An upright shaft links the two worm stages of a slow carriage drive: it is turned at up to 120 rpm by a worm wheel fixed on it, and its own right-handed single-start worm drives a bronze wheel of 23 teeth, module 1.25, whose axis is 22.4 mm away. Measured along the shaft from that mesh, 8 x 22 x 7 ball bearings sit at -21.5 to -14.5 and 41 to 48, and the driving wheel's 10 mm bore covers 17.5 to 38.5, with a 3 mm cross hole at 33.5. The worm pushes along the shaft with up to 57 N in either direction, everything runs in grease, and 3,000 are needed a year.

Worm and shaft are one piece of C45, turned from both ends, because a separate worm would need its own bore and pin. The wheel's 28.75 mm pitch diameter and the 22.4 mm centre distance leave 16 mm for the worm's pitch diameter. The thread is 18 mm long and is hardened to run against bronze.

The thread's root is 12.9 mm. The shaft beside it is 11.6 mm below and 12.2 mm above, so the threading tool runs out freely at both ends. The 12.2 mm part also forms the shoulder on which the driving wheel stands. That wheel slides down a 9.98 mm seat and is pinned through.

The journals are ground to 8.01 mm, so the bearings' inner rings are pressed on and take the 57 N against the shoulders. Overall the shaft is 69.5 mm long, ending flush with both bearings.

CAD program (CadQuery, mm):

```python
"""Worm shaft."""

from math import pi, radians, tan
import cadquery as cq

JOURNAL_GRIP = 0.01
GROOVE_FLOOR = 2
WORM_MODULE, WORM_PITCH_D, WORM_LENGTH = 1.25, 16, 18
FAST_WHEEL_WIDTH = 10
WHEEL_D = 70
AXLE_Z = GROOVE_FLOOR + WHEEL_D / 2
WORM_SHAFT_Z = AXLE_Z + 10.5
MOTOR_Z = 70
SHAFT_D = 10
JOURNAL_D = 8
HUB_PIN = 11
CASE_TOP = 88
GASKET_T = 0.5
LID_Z = CASE_TOP + GASKET_T
WORM_BEARING = (8, 22, 7)
LOW_BEARING_Z = 26
PIN_D = 3


def rack_gap(module):
    """One gap of a 20 degree rack as (along, above the pitch line)."""
    half = lambda height: pi * module / 4 + height * tan(radians(20))
    return [(side * half(height), height) for side, height in ((-1, -1.25 * module), (1, -1.25 * module), (1, 1.2 * module), (-1, 1.2 * module))]


def cut_worm(body, module, pitch_d, length):
    """A single right-handed thread about z, with a gap on +x at z = 0."""
    lead = pi * module
    helix = cq.Wire.makeHelix(lead, lead, pitch_d / 2)
    turn = (
        cq.Workplane("XZ")
        .polyline([(pitch_d / 2 + height, along) for along, height in rack_gap(module)])
        .close()
        .sweep(helix, isFrenet=True)
        .rotate((0, 0, 0), (0, 0, 1), 90)
    )
    reach = int(length / 2 / lead) + 2
    for k in range(-reach, reach):
        body = body.cut(turn.translate((0, 0, (k + 0.25) * lead)))
    return body


WORM_SEATS = [
    (d, z0 - WORM_SHAFT_Z, z1 - WORM_SHAFT_Z)
    for d, z0, z1 in (
        (JOURNAL_D + JOURNAL_GRIP, LOW_BEARING_Z, LOW_BEARING_Z + WORM_BEARING[2]),
        (SHAFT_D - 0.02, MOTOR_Z - FAST_WHEEL_WIDTH / 2, LID_Z),
        (JOURNAL_D + JOURNAL_GRIP, LID_Z, LID_Z + WORM_BEARING[2]),
    )
]


def worm_shaft_blank():
    half, tip = WORM_LENGTH / 2, WORM_PITCH_D / 2 + WORM_MODULE
    (r, low, shoulder), (seat, wheel, high), (_, _, top) = ((d / 2, z0, z1) for d, z0, z1 in WORM_SEATS)
    below = [(0, low), (r - 0.4, low), (r, low + 0.4), (r, shoulder), (5.8, shoulder), (5.8, -half), (tip, -half)]
    above = [(tip, half), (6.1, half), (6.1, wheel), (seat, wheel), (seat, high - 0.3), (seat - 0.3, high), (r, high), (r, top - 0.4), (r - 0.4, top), (0, top)]
    return below + above


shaft = cq.Workplane("XZ").polyline(worm_shaft_blank()).close().revolve(360, (0, 0, 0), (0, 1, 0))
shaft = cut_worm(shaft, WORM_MODULE, WORM_PITCH_D, WORM_LENGTH)

pin_bore = (
    cq.Workplane("YZ", origin=(SHAFT_D / 2, 0, MOTOR_Z - WORM_SHAFT_Z + HUB_PIN))
    .circle(PIN_D / 2)
    .extrude(-SHAFT_D)
)

result = shaft.cut(pin_bore)
```
